A 5.8 GHz aerial with three wire lobes stands at the tail of our quadcopter, and a two-piece shell protects it in a crash. This is the lower half; it also has to keep the shell upright on the aerial's stem.

Datum: the joint between the halves, on the aerial's axis, up positive. The upper half is 36 mm across outside and 33.6 mm inside at the joint, and must be centred on this part. The stem is a stiff coaxial cable of 3.6 mm. The lobes reach 13.2 mm from the axis and dip 0.8 mm below the joint. A metal plug on the stem has its top at -8.9 mm, so there is no room below that.

The shell must not weaken the signal. It is closed once for good at assembly. Expect sun, dust and knocks on landing upside down. 3,000 a year.

The shell sits in the aerial's field, so metal and carbon-filled plastics are out. ABS lets the signal through, is tough and glues well. Plain ABS turns brittle in the sun, so the grade must be UV-stabilised. At 3,000 a year the round shape with its lip is worth a simple two-plate mould.

The part is a shallow dish, 36 mm across to match the upper half. Its floor slopes down to the middle, 1.2 to 1.4 mm thick, and stays clear of the lobes.

A lip 1.2 mm high and 33.3 mm across stands inside the joint. It centres the upper half with 0.15 mm all round for glue.

The neck grips the stem. Its bore is 3.9 mm, again 0.15 mm all round, and the cable is glued over 4.7 mm of length, which keeps the shell from tilting. The neck ends at -8.5 mm, just above the plug. It tapers slightly for release, and a 0.8 mm radius joins it to the floor.

The model, in FreeCAD:

```python
"""Antenna dish. The cap stands on z = 0, round a lip; the neck is glued on the coax."""

import math

import FreeCAD as App
import Part
from FreeCAD import Vector

MOULD_PLAY = 0.3                    # across each glued seat: in the upper half and on the cable
DOME_D = 36
SHELL_WALL = 1.2
DISH_RIM = 2.5
DISH_H = 5
DISH_NECK_D = 6.4
DISH_NECK_H = 3.5
DISH_LIP = 1.2
COAX_D = 3.6


def corner_arc(before, corner, after, radius):
    u = (before - corner).normalize()
    v = (after - corner).normalize()
    half = u.getAngle(v) / 2
    reach = radius / math.tan(half)
    middle = (u + v).normalize() * (radius / math.sin(half) - radius)
    return corner + u * reach, corner + middle, corner + v * reach


rim, neck, bore = DOME_D / 2, DISH_NECK_D / 2, (COAX_D + MOULD_PLAY) / 2
lip = rim - SHELL_WALL - MOULD_PLAY / 2
section = [Vector(x, 0, z) for x, z in (
    (rim, 0), (lip, 0), (lip - 0.05, DISH_LIP), (lip - 0.95, DISH_LIP), (lip - 1, SHELL_WALL - DISH_RIM), (bore, SHELL_WALL - DISH_H), (bore, -DISH_H - DISH_NECK_H),
    (neck - 0.15, -DISH_H - DISH_NECK_H), (neck, -DISH_H + 0.2), (rim - 0.8, -DISH_RIM), (rim - 0.05, 0.7 - DISH_RIM))]

edges = []
last = section[-1]
for i, point in enumerate(section):
    if min(abs(point.x - neck), abs(point.x - lip + 1)) < 0.01:
        start, middle, end = corner_arc(section[i - 1], point, section[i + 1], 0.8)
        edges.append(Part.LineSegment(last, start).toShape())
        edges.append(Part.Arc(start, middle, end).toShape())
        last = end
    else:
        edges.append(Part.LineSegment(last, point).toShape())
        last = point

dish = Part.Face(Part.Wire(edges)).revolve(Vector(0, 0, 0), Vector(0, 0, 1), 360)

result = dish
Part.show(result)
```
